- Job: front upper cover of a 75 g toy quadcopter. It closes the bearings of a tilting camera and keeps the tilt servo in place.
- Datum: ground midway between the rotors; y aft, z up.
- Camera: 20.4 mm wide, on 3 mm trunnions at y −46, z 37.5, reaching x ±12.6. It swings from 2° up to 90° down. Its body reaches 11.2 mm above the axis, its gear teeth (x 4 to 6.5) 12.3 mm, and a tab near x −10 12.6 mm.
- The frame carries the lower half of each trunnion, on walls that end at z 37.5.
- Servo: x −12.6 to 3.2, y −33 to −24.8, top at z 47.2; a lug at x −0.7 to 0.2 reaches z 50.1. A flat flex, 6 × 0.15 mm, crosses it at x −5.2.
- Screws 1.4 × 4 mm come up at (±19, −49.5), heads at z 25.3, sockets 3.3 mm wide with floors at z 26.2.
- Behind, a cover with a 0.7 mm wall begins at a plane through y −16.8, z 29.4, leaning 6.5° aft. It goes on afterwards.
- Below, the frame's rim lies at z 29.4, its front at y −55. Beside the part are the guard rings' covers, up to z 31.1. Their edges follow circles of 29.35 mm radius round the front rotors' axes (±46, −33) and, ahead of y −48, run straight at x ±20.95.
- Falls of 1 m. 200,000 a year.

Two screws near the front are all the fixing this cover gets, so the rear edge needs another hold. An 8 mm wide tongue reaches 2 mm under the next cover, which presses it down.

The part is polypropylene, injection moulded with 0.7 mm skins, for toughness in a fall. Two hollow cheeks flank a pocket open at the top and front, about 21.5 mm wide at the tilt axis. Their inner walls stand on the frame's walls at z 37.5 and carry the upper half of 3.2 mm trunnion seats. The camera therefore drops in from above before the nose closes over it, and the seats need no side core. The cheeks are solid ahead of y −62 and above z 47.5, up to 3 mm thick beside 0.7 mm skins. Fed through those skins they would sink, so the mould feeds each cheek at its solid front, by a tunnel gate 1.5 mm across, half the thickest section. It enters the chin's front below z 34, which faces only 18° down, so its mark can be seen from ahead. It packs the solid top too, through a neck of 2 mm. The two flows meet along the middle of the back, so the weld line runs along the tongue and not across it.

The pocket's rear wall ends at z 49, above the camera's body. Where the teeth and the tab pass, it is cut back to z 50.6.

Ribs end 0.15 mm above the servo and keep it from lifting. Two of them also guide the flex, and a bar between them, 0.25 mm above the servo, keeps it flat.

The model, in build123d:

```python
"""Nose."""

from functools import cache
from math import atan2, cos, degrees, radians, sin, sqrt, tan
from build123d import *

ROTOR_X, ROTOR_Y = 46, 33
CORNERS = [(1, -1), (-1, -1), (-1, 1), (1, 1)]  # front left, front right, rear right, rear left
SHELL_WALL = 0.7
DRAFT, RIB_DRAFT, SHUT_OFF = 1, 0.6, 3
GAP = 0.1
PILOT_D = 1.1
PILOT_DEPTH = 3.8
BOSS_D = 2.9
SPLIT_Z = 29.4  # the frame's rim
RING_R = 33.7
RING_FLOOR_Z = 22.2
WEB_Y, ROOT_BLEND_R = 54.9, 6  # where the rings' roots end, fore and aft, and their blend into the rings
COVER_CUT_R, FLANK_DRAFT = 29.5, 4  # the fuselage's flanks follow the rings
BOSS_SEAT_Z = 26.2
HULL = [  # y, crown height, crease half width, crease height, lean of the side
    (-70, 51.7, 12.6, 50.2, 20), (-55, 52.2, 12.7, 50.7, 20), (-40, 52.5, 12.8, 50.9, 20), (-25, 52.0, 12.8, 50.4, 20),
    (-10, 50.6, 12.8, 48.9, 20), (5, 48.5, 12.5, 46.8, 22), (20, 45.9, 12.1, 44.3, 25), (35, 42.7, 11.6, 41.2, 30),
    (50, 38.6, 10.8, 37.3, 41), (65, 32.7, 9.3, 31.6, 55)]
APRON = [  # y, where the flare leaves the side (x, z), x of its knee
    (-57, 14.3, 35.6, 16.2), (-38, 15.2, 36.6, 18), (-19, 16.8, 37.4, 20.2), (0, 16.2, 37.4, 20.2),
    (19, 15.1, 36.8, 19.2), (38, 13.6, 35.8, 17.6), (57, 11.6, 32.2, 14.6)]
APRON_X, APRON_END_X, APRON_Z = 24, 20.7, 31
CHEEK_X, CHEEK_TOE_IN, CHEEK_Z = 16.6, 3.2, 27.2  # flank at the front rotors' line; its angle in plan; its lower edge
NOSE_Y, NOSE_R, NOSE_TOP_Z, NOSE_KNEE_Z, NOSE_CHIN_Y = -66.7, 9, 51.3, 34, -64.5
NOSE_FACE_X, NOSE_BEVEL, CHEEK_HOLLOW_Y, CHEEK_HOLLOW_Z = 12.6, 24, -62, 47.5  # solid ahead and above; a 1.5 mm gate in each chin's front feeds it
TAIL_Y, TAIL_X, TAIL_CORNER, TAIL_LEAN = 59.3, 10, 32, 14
SEAM_Y, SEAM_LEAN, SEAM_GAP = -17, 6.5, 0.4
TICK_X, TICK_W, TICK_LENGTH, TICK_DEPTH = 5, 0.7, 4.4, 0.25
TONGUE_W, TONGUE_LENGTH = 8, 2.2
BAY_X = 10.8
POCKET_Y = -45
POCKET_R = 1
SEAT_WALL_Y = -42
POCKET_WALL_Z = 49  # lower edge of the pocket's rear wall
NOSE_SCREW = (19, -49.5)
TILT_Y = -46
TILT_Z = 37.5
TRUNNION_D = 3
TRUNNION_X = 12.6
TRUNNION_PLAY = 0.2
DRUM_X = 6.5
TAB_Y = 12.5
LEDGE_X = -8.7
FLEX_T = 0.15
GEAR_MODULE = 0.6
PINION_TEETH = 21
WHEEL_TEETH = 39
GEAR_W = 2.5
MESH_ANGLE = 18
GEAR_X = DRUM_X - GEAR_W
CENTRES = GEAR_MODULE * (PINION_TEETH + WHEEL_TEETH) / 2
SERVO_X, SERVO_Y, SERVO_Z = 3.2, TILT_Y + CENTRES * cos(radians(MESH_ANGLE)), TILT_Z + CENTRES * sin(radians(MESH_ANGLE))
SERVO_W = 8.2
SERVO_LUG_X = -3
SERVO_LUG_T = 0.9
CRADLE_X = -9.8
STAND = (Align.CENTER, Align.CENTER, Align.MIN)


def slope(angle):
    return tan(radians(angle))


def polar(r, angle):
    return r * cos(radians(angle)), r * sin(radians(angle))


def on_ring(corner, r, angle, z=0):
    """A place on one ring, its x pointing away from the motor. Angles run from outboard toward the craft's waist."""
    sx, sy = corner
    dx, dy = polar(r, angle)
    turn = degrees(atan2(-sy * sin(radians(angle)), sx * cos(radians(angle))))
    return Location((sx * (ROTOR_X + dx), sy * (ROTOR_Y - dy), z), turn)


def on_rings(r=0, angles=(0,), z=0, corners=CORNERS):
    return [on_ring(corner, r, angle, z) for corner in corners for angle in angles]


def both_sides(points):
    return [(side * x, y) for x, y in points for side in (1, -1)]


def block(x0, x1, y0, y1, z0, z1):
    return Solid.make_box(abs(x1 - x0), abs(y1 - y0), abs(z1 - z0), Plane((min(x0, x1), min(y0, y1), min(z0, z1))))


def rib(x0, x1, y0, y1, root, tip, draft=RIB_DRAFT):
    """A drafted block along z, with the given sizes at its tip."""
    grow = abs(tip - root) * slope(draft)
    with BuildPart() as part:
        with BuildSketch(Plane(((x0 + x1) / 2, (y0 + y1) / 2, root), (1, 0, 0), (0, 0, tip - root))):
            Rectangle(abs(x1 - x0) + 2 * grow, abs(y1 - y0) + 2 * grow)
        extrude(amount=abs(tip - root), taper=draft)
    return part.part


def post(x, y, d, root, tip, draft=RIB_DRAFT):
    """A drafted pin along z, d across at its tip."""
    height, plane = abs(tip - root), Plane((x, y, tip), (1, 0, 0), (0, 0, root - tip))
    return Solid.make_cone(d / 2, d / 2 + height * slope(draft), height, plane) if draft else Solid.make_cylinder(d / 2, height, plane)


def prism(points, plane, start, end):
    """A polygon in the plane, drawn along its normal from start to end."""
    with BuildPart() as part:
        with BuildSketch(plane.offset(start)):
            with BuildLine():
                Polyline(*points, close=True)
            make_face()
        extrude(amount=end - start, dir=plane.z_dir)
    return part.part


def facet(point, heading, rise, inset=0):
    """The plane of a flat face: its outward normal has this heading from +x and this rise above the level."""
    normal = Vector(*polar(cos(radians(rise)), heading), sin(radians(rise)))
    return Plane(Vector(point) - normal * inset, z_dir=normal)


def facets(point, heading, rise, inset=0):
    """The same face on the left and on the right."""
    return [facet(point, heading, rise, inset), facet((-point[0], *point[1:]), 180 - heading, rise, inset)]


def shell_plan(inset=0):
    """The outline that the two upper shells take between the ring covers."""
    wide, narrow = APRON_X - inset, APRON_END_X - inset
    half = [(narrow, -2 * WEB_Y), (narrow, -ROTOR_Y - 6), (wide, 6 - ROTOR_Y), (wide, ROTOR_Y - 6), (narrow, ROTOR_Y + 6), (narrow, 2 * WEB_Y)]
    return prism(half + [(-x, y) for x, y in half[::-1]], Plane.XY, RING_FLOOR_Z - 5, 2 * SPLIT_Z)


def hull(inset):
    """The crowned back and the two leaning sides."""
    low, roof = CHEEK_Z - 2, radians(14)
    with BuildPart() as part:
        for y, crown, x, z, lean in HULL:
            side = radians(lean)
            x -= inset * (cos(roof) - sin(side)) / cos(side + roof)
            z -= inset * (cos(side) - sin(roof)) / cos(side + roof) * (1.06 if y > 30 else 1)
            foot = x + (z - low) * tan(side)
            with BuildSketch(Plane.XZ.offset(-y)):
                with BuildLine():
                    ThreePointArc((-x, z), (0, crown - inset * (1.06 if y > 30 else 1.01)), (x, z))
                    Polyline((x, z), (foot, low), (-foot, low), (-x, z))
                make_face()
        loft()
    return part.part


def apron(inset):
    """The flare by which the fuselage runs into the rings."""
    low, edge, level = CHEEK_Z - 1, APRON_X + 1, APRON_Z - inset
    with BuildPart() as part:
        for y, x, z, knee in APRON:
            x, z, knee = x - 0.85 * inset, z - 0.55 * inset, knee - 0.6 * inset
            with BuildSketch(Plane.XZ.offset(-y)):
                with BuildLine():
                    for side in (1, -1):
                        Bezier((side * x, z), (side * knee, level), (side * edge, level))
                    Line((-x, z), (x, z))
                    Polyline((edge, level), (edge, low), (-edge, low), (-edge, level))
                make_face()
        loft()
        add(shell_plan(inset), mode=Mode.INTERSECT)
        for end in (1, -1):
            split(bisect_by=facet((0, end * WEB_Y, SPLIT_Z), end * 90, 3, inset), keep=Keep.BOTTOM)
    return part.part


def root_blends(end):
    """The hollow curves in which the flare's front (-1) or rear (1) edge runs out to the ring covers."""
    x, y = ROTOR_X - sqrt((RING_R + ROOT_BLEND_R) ** 2 - (WEB_Y + ROOT_BLEND_R - ROTOR_Y) ** 2), WEB_Y + ROOT_BLEND_R - GAP / 2
    root = WEB_Y - (SHELL_WALL if end > 0 else SHELL_WALL / 2)  # inside the flare's end wall, which stands further in at the tail
    with BuildPart() as part:
        for side in (1, -1):
            add(block(side * (x - 0.5), side * APRON_END_X, end * root, end * y, SPLIT_Z, APRON_Z - GAP))
            add(post(side * x, end * y, 2 * ROOT_BLEND_R, APRON_Z, SPLIT_Z, SHUT_OFF), mode=Mode.SUBTRACT)
    return part.part


def nose_round(inset):
    """What is cut from the cheeks' fronts: their round profile and its bevel."""
    r, front, top = NOSE_R - inset, NOSE_Y + inset, NOSE_TOP_Z - inset
    face, back, low = NOSE_FACE_X - 0.65 * inset, NOSE_Y + NOSE_R, CHEEK_Z - 12
    lean = (top - r - NOSE_KNEE_Z) * slope(SHUT_OFF)
    chin = front + (NOSE_KNEE_Z - low) * (NOSE_CHIN_Y - NOSE_Y) / (NOSE_KNEE_Z - CHEEK_Z)
    with BuildPart() as kept:
        for x, less in ((-face - 3.4, 3.4 / slope(NOSE_BEVEL)), (-face, 0), (face, 0), (face + 3.4, 3.4 / slope(NOSE_BEVEL))):
            with BuildSketch(Plane.YZ.offset(x)):
                with BuildLine():
                    RadiusArc((front + less + lean, top - r), (back + lean, top - less), r - less)
                    Polyline((back + lean, top - less), (POCKET_Y, top - less), (POCKET_Y, low), (chin + less, low),
                             (front + less, NOSE_KNEE_Z), (front + less + lean, top - r))
                make_face()
        loft(ruled=True)
    with BuildPart() as part:
        add(block(-APRON_X, APRON_X, 2 * NOSE_Y, back, low + 1, 2 * SPLIT_Z))
        add(kept.part, mode=Mode.SUBTRACT)
    return part.part


@cache
def skin(inset=0):
    """The whole upper fuselage as a full body, reaching below the rim; with an inset, the room inside it."""
    flank_x = CHEEK_X - inset
    lean, toe = slope(FLANK_DRAFT), slope(CHEEK_TOE_IN)
    with BuildPart() as flank:
        add(block(BAY_X, 2 * APRON_X, 2 * NOSE_Y, -ROTOR_Y, CHEEK_Z - 3, 2 * SPLIT_Z))
        split(bisect_by=Plane((flank_x, -ROTOR_Y, SPLIT_Z), z_dir=(1, -toe, lean)), keep=Keep.TOP)
    with BuildPart() as part:
        add(hull(inset))
        add([flank.part, flank.part.mirror(Plane.YZ)], mode=Mode.SUBTRACT)
        if inset < SHELL_WALL:
            add(nose_round(inset), mode=Mode.SUBTRACT)
        else:
            for face in (facet((0, CHEEK_HOLLOW_Y, SPLIT_Z), -90, DRAFT), facet((0, CHEEK_HOLLOW_Y, CHEEK_HOLLOW_Z), -90, 45),
                         *facets((NOSE_FACE_X, NOSE_CHIN_Y, CHEEK_Z), -NOSE_BEVEL, RIB_DRAFT, inset)):
                split(bisect_by=face, keep=Keep.BOTTOM)
        add(apron(inset))
        with Locations(*on_rings()):
            add(post(0, 0, 2 * (COVER_CUT_R + GAP + inset - 6 * lean), 2 * SPLIT_Z, SPLIT_Z - 6, FLANK_DRAFT), mode=Mode.SUBTRACT)
        split(bisect_by=facet((0, TAIL_Y, SPLIT_Z), 90, TAIL_LEAN, inset), keep=Keep.BOTTOM)
        corners = [block(side * TAIL_X / 2, side * 2 * APRON_X, WEB_Y - inset - 0.4, 2 * TAIL_Y, 0, 2 * SPLIT_Z).split(face, Keep.TOP)
                   for side, face in zip((1, -1), facets((TAIL_X, TAIL_Y, SPLIT_Z), 90 - TAIL_CORNER, TAIL_LEAN, inset))]
        add(corners, mode=Mode.SUBTRACT)
    return part.part


def seam(shift):
    """The plane between nose and top shell; its normal points aft."""
    return facet((0, SEAM_Y + shift, SPLIT_Z), 90, -SEAM_LEAN)


def shell_bosses(places):
    with BuildPart() as part:
        add([post(x, y, BOSS_D, APRON_Z + 3, BOSS_SEAT_Z) for x, y in places])
        add(skin(SHELL_WALL / 2), mode=Mode.INTERSECT)
        with Locations(*[(x, y, BOSS_SEAT_Z) for x, y in places]):
            Cylinder(PILOT_D / 2, PILOT_DEPTH, align=STAND, mode=Mode.SUBTRACT)
    return part.part


@cache
def make_nose():
    seam_top = SEAM_Y + (HULL[4][1] - SPLIT_Z) * slope(SEAM_LEAN)
    servo_top, lug_x = SERVO_Z + SERVO_W / 2, SERVO_X + SERVO_LUG_X
    with BuildPart() as inside:
        for side in (1, -1):
            # Inner walls of the cheeks, and the solid tops above their hollows
            add(rib(side * BAY_X, side * (BAY_X + SHELL_WALL + GAP), NOSE_Y - 1, SEAT_WALL_Y, 2 * SPLIT_Z, CHEEK_Z - 1))
            add(rib(side * (BAY_X + 0.5), side * CHEEK_X, NOSE_Y - 1, SEAT_WALL_Y - 0.5, 2 * SPLIT_Z, CHEEK_HOLLOW_Z))
        # The pocket's rear wall, relieved where the camera's tab and teeth pass
        for x0, x1, z in ((LEDGE_X, GEAR_X - 0.6, POCKET_WALL_Z), (DRUM_X + 0.6, BAY_X + 0.4, POCKET_WALL_Z), (-BAY_X - 0.4, BAY_X + 0.3, TILT_Z + TAB_Y + 0.6)):
            add(rib(x0, x1, POCKET_Y - 0.3, POCKET_Y + SHELL_WALL + GAP, 2 * SPLIT_Z, z))
        # Ribs that hold the servo's case down; two of them guide the flex, and a bar between these keeps it flat
        for x in (lug_x + 0.5, lug_x - SERVO_LUG_T - 0.5 - SHELL_WALL, CRADLE_X):
            add(rib(x, x + SHELL_WALL, SERVO_Y - 3, SERVO_Y + 3, 2 * SPLIT_Z, servo_top + 1.5 * GAP))
        add(rib(CRADLE_X + 0.4, lug_x - SERVO_LUG_T - 0.9, SERVO_Y - SHELL_WALL / 2, SERVO_Y + SHELL_WALL / 2, 2 * SPLIT_Z, servo_top + FLEX_T + GAP))
        add(skin(SHELL_WALL / 2), mode=Mode.INTERSECT)
        add(rib(-BAY_X - 2, BAY_X + 2, 0.2 - WEB_Y, SEAT_WALL_Y + 1, CHEEK_Z - 2, TILT_Z, 1.5), mode=Mode.SUBTRACT)
    with BuildPart() as tongue:
        # It reaches under the top shell, which holds the nose's rear edge down
        add(block(-TONGUE_W / 2, TONGUE_W / 2, seam_top - 2.5, seam_top + TONGUE_LENGTH, SPLIT_Z, 2 * SPLIT_Z))
        add(skin(SHELL_WALL / 2), mode=Mode.INTERSECT)
        add(hull(2 * SHELL_WALL + 2 * GAP), mode=Mode.SUBTRACT)
        add(block(-TONGUE_W, TONGUE_W, 2 * SEAM_Y, 0, SPLIT_Z, 2 * SPLIT_Z).split(seam(-SEAM_GAP / 2), Keep.TOP) - hull(SHELL_WALL + GAP / 2), mode=Mode.SUBTRACT)
    with BuildPart() as nose:
        add(skin())
        add(skin(SHELL_WALL), mode=Mode.SUBTRACT)
        add(inside.part)
        split(bisect_by=Plane.XY.offset(CHEEK_Z), keep=Keep.TOP)
        add(block(-2 * APRON_X, 2 * APRON_X, -WEB_Y - 2 * GAP, 2 * WEB_Y, 0, SPLIT_Z), mode=Mode.SUBTRACT)
        split(bisect_by=seam(-SEAM_GAP / 2), keep=Keep.BOTTOM)
        add(tongue.part)
        add([root_blends(-1), shell_bosses(both_sides([NOSE_SCREW]))])
        # The camera's pocket, open at the top and front
        with BuildSketch(Plane.XY.offset(2 * SPLIT_Z)):
            with Locations((0, POCKET_Y - BAY_X * 2)):
                RectangleRounded(2 * (BAY_X - 0.25), BAY_X * 4, POCKET_R)
        extrude(amount=-2 * SPLIT_Z + CHEEK_Z - 1, taper=-RIB_DRAFT, mode=Mode.SUBTRACT)
        with Locations((0, TILT_Y, TILT_Z)):
            Cylinder((TRUNNION_D + TRUNNION_PLAY) / 2, 2 * TRUNNION_X, rotation=(0, 90, 0), mode=Mode.SUBTRACT)
        for x in (TICK_X, -TICK_X):
            add(block(x - TICK_W / 2, x + TICK_W / 2, seam_top - TICK_LENGTH, 0, SPLIT_Z, 2 * SPLIT_Z) - hull(TICK_DEPTH), mode=Mode.SUBTRACT)
    return nose.part


result = make_nose()
```
